The body guides the two jaws of an electric gripper and stops them at both ends of their 10 mm travel. z = 0 is the motor carrier's face, positive toward the fingertips; the jaws move along x.

The carrier is 66 mm in diameter. It has M4 threads at x = ±22 from z = -9 to -19, 3 mm pins at y = ±21 that stand out 3 mm, and a 26 mm boss 5.5 mm high. On the axis turns a pinion, 13.2 mm in diameter from z = 6 to 13, with a 9.5 mm hub up to z = 18.

Two steel racks mesh with it from opposite sides. Each is 32 mm long, lies 5.4 to 14 mm from the x axis, and spans z = 6 to 15. From each a round-ended tongue, 16.2 by 6.5 mm, centred 10.75 mm off the x axis, goes down to its jaw, which begins 5.16 mm below the rack. With the jaws shut, the rack on the +y side spans x = -14 to 18 and its tongue x = 1 to 17.2, and its jaw opens toward +x; the other set is the same, turned half round about z. Each jaw is of plain 6061 aluminium, is 17 mm long and presses with 60 N at z = 53. The racks need greasing in service. Oily surroundings, 300 a year.

Rack and jaw can hold a plate between them, so the body's floor is the guide: 5 mm thick, with 0.16 mm of play. The 60 N at the fingertip and the pinion's push on the rack lie 43.5 mm apart. Before friction they tip the jaw with 60 × 0.0435 = 2.6 N m, or about 150 N over its 17 mm length. Hard-anodised 6061 bears that against the greased steel of the rack. On the floor's other side slides the jaw, whose plain 6061 the hard coat would wear: the jaw must be hard-anodised too, and its face greased with the racks.

The blank is 62 mm round and 20 mm high. Two channels, 9 mm wide, take the racks, with 0.1 mm of play at the back. In the floor are two slots, 6.7 mm wide and 26.2 mm long: the tongue plus 10 mm. Their ends are the stops. Channels and slots are milled in one set-up, since they must agree.

A stepped bore clears boss, pinion and hub, and leaves 1.4 mm closed below the hub. Two M4 screws sit in deep counterbores. Four plugged M2.5 holes lead grease to the backs of the racks. They lie in the bevels at z = 12.5, at x = 0 and 8 on the +y side and x = 0 and -8 on the -y side. The +y rack spans x = -14 to 18 when shut and -4 to 28 when open, so it covers both of its holes all the way; the other rack does the same. Holes farther out, at x = -16 on the +y side and x = 16 on the -y side, would open 1 mm past the end of the shut rack, which never comes nearer. Two bevels and two narrow grooves shape the outside.

CAD program (build123d, mm):

```python
"""Gripper body. Here z = 132 is the motor carrier's face, which the text calls z = 0; z grows toward the fingertips."""

import math
from collections import namedtuple
from build123d import *

LEAD_IN = 0.5
DISC_END = 132
BODY_D, BODY_FLOOR, BODY_END = 62, 147, 152
STROKE = 10
MODULE = 0.6
TEETH = 20
PINION_R = MODULE * TEETH / 2
RACK_BACK = 14
RACK_TOP = 138
TONGUE_FROM, TONGUE_TO, TONGUE_W = 1, 17.2, 6.5  # from a rack through the floor to its jaw
METRIC = {2: (0.4, 3.8, 1.5), 2.5: (0.45, 4.5, 2), 3: (0.5, 5.5, 2.5), 4: (0.7, 7, 3), 5: (0.8, 8.5, 4), 6: (1, 10, 5),
          8: (1.25, 13, 6), 10: (1.5, 16, 8)}
Y = Vector(0, 1, 0)
Z = Vector(0, 0, 1)
Holes = namedtuple("Holes", "kind d depth places pitch mouth", defaults=[None, None])


def frame(origin, z_dir, x_dir=None):
    return Plane(origin, x_dir=x_dir, z_dir=z_dir).location


def circle_of(pcd, count, z=0, start=0, on=Location(), under=False):
    """Places on a bolt circle; under: they face -z."""
    return [on * Rot(0, 0, start + k * 360 / count) * Pos(pcd / 2, 0, z) * Rot(180 * under, 0, 0) for k in range(count)]


def raised(places, by):
    return [at * Pos(0, 0, by) for at in places]


def pitch_of(holes):
    return holes.pitch or METRIC[holes.d][0]


def clearance(thread):
    return {2: 2.4, 2.5: 2.9, 3: 3.4, 4: 4.5, 5: 5.5, 6: 6.6, 8: 9, 10: 11}[thread]


def corners(profile):
    """(radius, z) of a turned outline that is given as (diameter, z) or (diameter, z, chamfer)."""
    points, out = [Vector(p[0] / 2, p[1]) for p in profile], []
    for k, (p, given) in enumerate(zip(points, profile)):
        beside = (points[k - 1], points[(k + 1) % len(points)])
        out += [p + (q - p).normalized() * given[2] for q in beside] if len(given) > 2 else [p]
    return [(p.X, p.Y) for p in out]


def outline(points, plane=Plane.XY):
    return plane * Face(Wire.make_polygon(points))


def half_section(profile):
    return outline(corners(profile), Plane.XZ)


def turned(profile):
    return Solid.revolve(half_section(profile), 360, Axis.Z)


def rod(d, low, high):
    return Solid.make_cylinder(d / 2, high - low, Plane.XY.offset(low))


def block(x, y, z):
    return Solid.make_box(x[1] - x[0], y[1] - y[0], z[1] - z[0], Plane((x[0], y[0], z[0])))


def drill(*sets):
    """Cuts sets of holes in the piece that is being built."""
    for holes in sets:
        d, depth = holes.d, holes.depth
        wall = [(d, 0.5), (d, -depth)]
        if holes.kind == "tap":
            wall += [(d - pitch_of(holes), -depth), (d - pitch_of(holes), -depth - 2 * pitch_of(holes))]
        elif holes.kind == "sink":
            wall = [(2.24 * d + 1, 0.5), (clearance(d), (clearance(d) - 2.24 * d) / 2), (clearance(d), -depth)]
        elif holes.kind == "bore":
            wall = [(d + 4 * LEAD_IN, LEAD_IN), (d, -LEAD_IN), (d, -depth)]
        elif holes.kind == "seal":
            wall = seal_wall(d, 0.5, -depth)
        if holes.mouth:
            wall = [(holes.mouth + 1, 0.5), (d, (d - holes.mouth) / 2), *wall[1:]]
        tool = turned([(0, wall[0][1]), *wall, (0, wall[-1][1])])
        add([at * tool for at in holes.places], mode=Mode.SUBTRACT)


HATCH_D = 70
SEAL_D, SEAL_LAND, SEAL_LEAD = 69, 3, 20  # for the bore of a sealed cover, which this part doesn't have
SEAL_MOUTH = SEAL_LAND + (HATCH_D - SEAL_D) / 2 / math.tan(math.radians(SEAL_LEAD))


def seal_wall(d, top, seat, gap=0):
    """The wall of a sealed cover's bore; not used in this part."""
    return [(across - 2 * gap, z) for across, z in ((d, top), (d, seat + SEAL_MOUTH), (SEAL_D, seat + SEAL_LAND), (SEAL_D, seat))]


BODY_SCREW_PCD, BODY_PIN_PCD = 44, 42
MOTOR_CUP_D = 26
PINION_END = RACK_TOP + 12
PINION_HUB = 9.5
GLIDE = 0.1
TONGUE_Y = RACK_BACK - TONGUE_W / 2


def tongue_outline(travel=0, play=0):
    """With travel and play: the slot in which it runs, whose two ends stop the jaw."""
    with BuildSketch() as tongue:
        with Locations(((TONGUE_FROM + TONGUE_TO + travel) / 2, TONGUE_Y)):
            SlotOverall(TONGUE_TO - TONGUE_FROM + travel, TONGUE_W + 2 * play)
    return tongue.sketch


CHANNEL = (PINION_R - MODULE - 0.3, RACK_BACK + GLIDE)
BEVEL = ((BODY_D / 2, 136), (18.5, BODY_END))
BODY_SINKS = Holes("flat", 7.5, 11, circle_of(BODY_SCREW_PCD, 2, BODY_END))
BODY_HOLES = [Holes("flat", 15, BODY_FLOOR - DISC_END, [frame((0, 0, DISC_END), -Z)]), Holes("drill", clearance(4), BODY_END - DISC_END, BODY_SINKS.places),
              BODY_SINKS, Holes("flat", 3.05, 4, circle_of(BODY_PIN_PCD, 2, DISC_END, 90, under=True)),
              Holes("flat", PINION_HUB + 1.5, PINION_END + 0.6 - DISC_END, [frame((0, 0, DISC_END), -Z)]),
              Holes("pocket", MOTOR_CUP_D + 1, RACK_TOP - DISC_END, [frame((0, 0, DISC_END), -Z)])]
SEAM_X, SEAM_W, SEAM_FLOOR = -25.4, 1, 16.6  # a line down the body at the end of each bevel
GREASE_PLUGS = [turn * frame(at, Y) for turn in (Rot(0, 0, 0), Rot(0, 0, 180)) for at in ((8, 23.4, 144.5), (0, 23.4, 144.5))]  # in the bevels, behind the racks at any opening
GREASE_WAYS = [Holes("flat", 3, 3, raised(GREASE_PLUGS, 3)), Holes("drill", 2.05, 12, GREASE_PLUGS), Holes("tap", 2.5, 4, GREASE_PLUGS)]

(y0, z0), (y1, z1) = BEVEL
with BuildPart() as body:
    add(rod(BODY_D, DISC_END, BODY_END))
    for turn in (Rot(0, 0, 0), Rot(0, 0, 180)):
        add(turn * block((-BODY_D, BODY_D), CHANNEL, (DISC_END, BODY_FLOOR)), mode=Mode.SUBTRACT)
        extrude(turn * Pos(0, 0, BODY_FLOOR) * tongue_outline(STROKE, GLIDE), BODY_END - BODY_FLOOR, mode=Mode.SUBTRACT)
        extrude(turn * outline([(y0, z0), (y1, z1), (y0 + 1, z1), (y0 + 1, z0)], Plane.YZ), BODY_D, both=True, mode=Mode.SUBTRACT)
        add(turn * block((SEAM_X - SEAM_W / 2, SEAM_X + SEAM_W / 2), (SEAM_FLOOR, BODY_D), (DISC_END, BODY_END)), mode=Mode.SUBTRACT)
    drill(*BODY_HOLES, *GREASE_WAYS)

result = body.part
```
